Inside the rolling foot of a seabed vehicle, two upright plates carry the ground's load from the curved sole up to the flange that bolts to the leg; with three feet, six plates are needed a year. Taking the centre of the bolted joint as datum, with x toward the toe and y up, the flange's underside is at y = −15 mm, the toe plate's inner face at x = 145 mm, the sole's inner face has a radius of 230 mm about (90, −75), and a 168 mm cross tube passes through at (35, −120). The foot normally stands tilted 37° with its toe up, takes up to 60 kN when the leg is fully down, and must let seawater out of its hollow.

Sole, toe and flange are all to be welded to this plate, so its outline follows their inner faces and holds them in position while they are tacked. That makes it the foot's own jig.

I use 8 mm 316, laser-cut and left flat. Each of the two plates takes about 30 kN. The tube's hole is 168.4 mm, which gives 0.4 mm of slip for assembly. The narrowest strip between that hole and the sole is 75 mm, close to where the foot stands; the load crosses it and goes up on both sides of the hole. The narrower side, next to the toe, is 26 mm wide. Even if it took the whole 30 kN alone, the 8 mm plate would bear about 145 MPa there, below the 200 MPa or so at which 316 yields. Toward the flange the strip is 21 mm, and there the welded tube stiffens the rim.

A 12 mm drain sits 210 mm from the sole's centre, at 37° back from straight down in the foot's own axes. With the foot tilted as it stands, that is the lowest place, just above the sole.

The part in CadQuery (millimetres):

```python
"""Foot web."""

import math

import cadquery as cq

SKIN = 8
PLATE = 10
FLANGE = 15
SLIP = 0.4  # play of a tube or boss in the cut hole that it is welded into
FOOT_TILT = 37
FOOT_L = 310
SOLE_R = 240
SOLE_AT = cq.Vector(90, -75)
FOOT_TUBE_D = 168
FOOT_TUBE_AT = (35, -120)


def polar(radius, angle):
    a = math.radians(angle)
    return cq.Vector(radius * math.cos(a), radius * math.sin(a))


TOE_IN = FOOT_L / 2 - PLATE

bounds = (
    cq.Workplane("XY")
    .moveTo(TOE_IN - SOLE_R, -FLANGE - SOLE_R)
    .rect(2 * SOLE_R, 2 * SOLE_R)
    .extrude(SKIN)
)
drain = SOLE_AT + polar(SOLE_R - 30, -90 - FOOT_TILT)

result = (
    cq.Workplane("XY")
    .moveTo(SOLE_AT.x, SOLE_AT.y)
    .circle(SOLE_R - PLATE)
    .extrude(SKIN)
    .intersect(bounds)
    .moveTo(*FOOT_TUBE_AT)
    .circle((FOOT_TUBE_D + SLIP) / 2)
    .cutThruAll()
    .moveTo(drain.x, drain.y)  # drain
    .circle(6)
    .cutThruAll()
)
```
